The roof of a rover's outdoor sensor box comes off for service and must keep rain out each time it is closed again. In mm aft of mid-wheelbase and across from the centre plane, the roof covers −325 to 128 and ±162, and the box's ledge leaves an opening from −298 to 100 and ±135; ten threaded stops, 7.1 mm across, stand 2 mm above the ledge at −308, −168, −28 and 112 on both lines ±148, and at −308 and 112 on the centre line. The seal between them is needed 200 times a year.

The seal has to close on painted sheet that is not perfectly flat, with only ten screws. A soft closed-cell EPDM sponge follows such a surface under light pressure, soaks up no water and recovers after opening.

It is 3 mm thick when free. The stops hold the roof 2 mm above the ledge, so the sponge is squeezed by a third wherever a screw is tight, and nobody can crush it by overtightening.

The ring takes up the ledge's width, 27 mm at the sides and front and 28 mm at the rear. The screws therefore pass through the sponge, with a sealing strip left on both sides of them. Their holes are 7.3 mm, which slip over the 7.1 mm stops and locate the ring without glue.

It is cut in one piece by laser, with 5 mm corners, so there is no joint to leak and no cutting die to buy.

The part in FreeCAD (millimetres):

```python
"""Roof gasket."""

import FreeCAD as App
import Part
from FreeCAD import Vector

Z = Vector(0, 0, 1)
STANDOFF = {3: 4.2, 4: 7.1}
GASKET_FREE = 3
HEAVY_T = 6
BOX_REAR = 128
BOX_TOP_FRONT = -326
BOX_TOP_Y = 163
BOX_LEDGE = 28
ROOF_SCREWS_X, ROOF_SCREW_Y = [-308, -168, -28, 112], 148
ROOF_SCREWS = [(x, y) for x in ROOF_SCREWS_X for y in (-ROOF_SCREW_Y, ROOF_SCREW_Y)] + [(ROOF_SCREWS_X[0], 0), (ROOF_SCREWS_X[-1], 0)]


def block(xs, ys, zs, radius):
    """A box between two values of x, y and z; its edges along z are rounded by radius."""
    box = Part.makeBox(xs[1] - xs[0], ys[1] - ys[0], zs[1] - zs[0], Vector(xs[0], ys[0], zs[0]))
    edges = [e for e in box.Edges if abs(e.Vertexes[0].Z - e.Vertexes[1].Z) > 1e-6]
    return box.makeFillet(radius, edges)


def span(size, middle=0):
    return middle - size / 2, middle + size / 2


def pierce(shape, d, points, along):
    """Holes through the sheet that the points lie on."""
    return shape.cut([Part.makeCylinder(d / 2, 2 * HEAVY_T, Vector(point) - along * HEAVY_T, along) for point in points])


BOX_MOUTH_Y = BOX_TOP_Y - BOX_LEDGE


def roof_outline(t, hole):
    sheet = block((BOX_TOP_FRONT + 1, BOX_REAR), span(2 * BOX_TOP_Y - 2), (-t, 0), radius=5)
    return pierce(sheet, hole, [(x, y, 0) for x, y in ROOF_SCREWS], Z)


gasket = roof_outline(GASKET_FREE, STANDOFF[4] + 0.2)
gasket = gasket.cut(block((BOX_TOP_FRONT + BOX_LEDGE, BOX_REAR - BOX_LEDGE), span(2 * BOX_MOUTH_Y), (-GASKET_FREE, 0), 5))

result = gasket
Part.show(result)
```
